Please design the large belt pulley of a home trainer. It must turn a flywheel pulley 34 mm across 6.5 to 8 times as fast as itself, through a six-rib PJ belt with 2.34 mm pitch. Positions are along the axis from the machine's middle plane:

- belt centre at 20.5 mm;
- steel hub, 76 mm across, with its seating face at 21.5 mm, a 55 mm spigot beyond it, and six M5 holes tapped 10 mm deep on a 66 mm circle;
- strap wheel, 230 mm across, turning at its own speed, up to 13.5 mm;
- frame tube from 30 mm;
- speed sensor's face at 30.5 mm, at a radius of 82 mm, triggered by a 10 x 3 mm magnet on the pulley.

Peak torque is 81 N·m, at about 60 rpm. Indoors; 10,000 a year.

The belt's cords run about 1.25 mm outside both pulleys, so a diameter of 250 mm gives 252.5 / 36.5 = 6.9:1, and brings the belt's pull down to 81 / 0.126 = 643 N. Turning so large a wheel from metal would waste material, so I mould it in 30% glass-filled nylon. Two slides form the six grooves.

The web is 3 mm thick and lies at 21.5 to 24.5 mm, almost under the belt, so the belt hardly tips the rim. Sixteen ribs, 2.2 mm thick, stiffen it on the strap wheel's side and stop 2.5 mm short of that wheel. The rim is 16 mm wide for a 14 mm belt, with about 2.5 mm of material under the grooves.

A 55.2 mm bore centres on the hub's spigot. Six screws at a radius of 33 mm share the torque, about 410 N each. A small boss lifts the magnet to 28.5 mm, so it passes the sensor with a 2 mm gap.

The model, in CadQuery:

```python
"""Pulley."""

from math import radians, tan
import cadquery as cq

HUB_D = 76
HUB_SPIGOT = 55
HUB_SCREW_R = 33
WEB_AT = 21.5
PULLEY_R = 125
BELT_Y = 20.5
BELT_RIBS = 6
RIB_PITCH = 2.34
RIM_Y = (12.5, 28.5)
MAGNET_R = 82
SHELL = 3


def turned(*profile, x=0):
    """A body of revolution about the upright axis at x, from corners (r, z)."""
    return cq.Workplane("XZ", origin=(x, 0, 0)).polyline(profile).close().revolve(360, (0, 0, 0), (0, 1, 0))


def ribs(r0, r1, root, edge, count):
    """Radial ribs from the level root to their free edge."""
    length, width, inset = r1 - r0, 2.2, abs(root - edge) / 80
    rib = (
        cq.Workplane(origin=(0, 0, edge))
        .rect(length - 2 * inset, width - 2 * inset)
        .workplane(offset=root - edge)
        .rect(length, width)
        .loft(ruled=True)
        .val()
    )
    return cq.Workplane().polarArray((r0 + r1) / 2, 180 / count, 360, count).eachpoint(lambda loc: rib.moved(loc))


GROOVES, GROOVE_DEPTH, GROOVE_ROOT = [BELT_Y + RIB_PITCH * (k - (BELT_RIBS - 1) / 2) for k in range(BELT_RIBS)], 2, 0.6
GROOVE_FLANK = GROOVE_DEPTH * tan(radians(20))


def grooved(r):
    """The rim of a pulley for the PJ belt, as corners (r, z)."""
    root, mouth = GROOVE_ROOT / 2, GROOVE_ROOT / 2 + GROOVE_FLANK
    return [
        (r, RIM_Y[0]),
        *[
            (r - depth, z + dz)
            for z in GROOVES
            for depth, dz in ((0, -mouth), (GROOVE_DEPTH, -root), (GROOVE_DEPTH, root), (0, mouth))
        ],
        (r, RIM_Y[1]),
    ]


face, edge, bore, hub, rim = WEB_AT + SHELL, WEB_AT - 6, HUB_SPIGOT / 2 + 0.1, HUB_D / 2 + 0.5, PULLEY_R - 4.5

body = turned(
    (bore, WEB_AT), (hub, WEB_AT), (hub + 0.2, edge), (hub + 2.6, edge), (hub + 2.8, WEB_AT),
    (rim, WEB_AT), (rim + 0.3, RIM_Y[0]), *grooved(PULLEY_R),
    (rim + 0.2, RIM_Y[1]), (rim, face), (bore, face),
)
boss = turned((0, face), (15.4 / 2, face), (15 / 2, RIM_Y[1]), (0, RIM_Y[1]), x=MAGNET_R)
magnet = cq.Workplane(origin=(MAGNET_R, 0, RIM_Y[1])).circle(10.1 / 2).extrude(-3)
screws = (
    cq.Workplane(origin=(0, 0, face + 1))
    .polarArray(HUB_SCREW_R, 0, 360, 6)
    .circle(5.5 / 2)
    .extrude(-(SHELL + 2))
)

result = (
    body
    .union(ribs(hub + 2, rim + 1, WEB_AT + 1, edge + 0.5, 16))
    .union(boss)
    .cut(magnet)
    .cut(screws)
)
```
